Under the 3.5 mm glass-filled nylon floor of a drone's body, each M6 bolt that holds a frame rail presses up on the plastic with up to 2.8 kN, and its 10 mm head needs something to spread that load to no more than 15 MPa. Measured from the bolt's axis, a leg socket's wall stands 6.4 mm away along the rail and another wall 7 mm away on the opposite side, while across the rail there are 12 mm to the body's side wall. The place is open to spray and mud, and 8,000 are needed a year.

A normal M6 washer, 12 mm across, has only about 79 mm² on the nylon and would press it with 35 MPa. A larger round washer can't fit between the two walls. The room lies across the rail, so the plate is oblong: 12 mm along the rail and 22 mm across it. Less its 6.6 mm hole, it bears on 230 mm², and 2.8 kN give 12 MPa.

The plate must not bend and load only the middle. It overhangs the bolt's head by 6 mm at each end, and the hole leaves only 5.4 mm of its width, so I make it 4 mm thick, in 6061-T6. The part is a piece of flat bar, sawn, drilled in a jig and deburred, which needs no tool of its own. Anodising suits the wet place.

The part in CadQuery (millimetres):

```python
"""Rail plate."""

import cadquery as cq

RAIL_HOLE = 6.6
RAIL_PLATE = (12, 22, 4)


def flat_bar(wide, long, thick, holes):
    """Along y on z = 0, with holes on its middle line as (y, diameter)."""
    bar = cq.Workplane("XY").rect(wide, long).extrude(thick)
    for y, d in holes:
        bar = bar.cut(cq.Workplane("XY").center(0, y).circle(d / 2).extrude(thick))
    return bar


def make_rail_plate():
    """Under the box's floor at each rail bolt."""
    return flat_bar(*RAIL_PLATE, [(0, RAIL_HOLE)])


result = make_rail_plate()
```
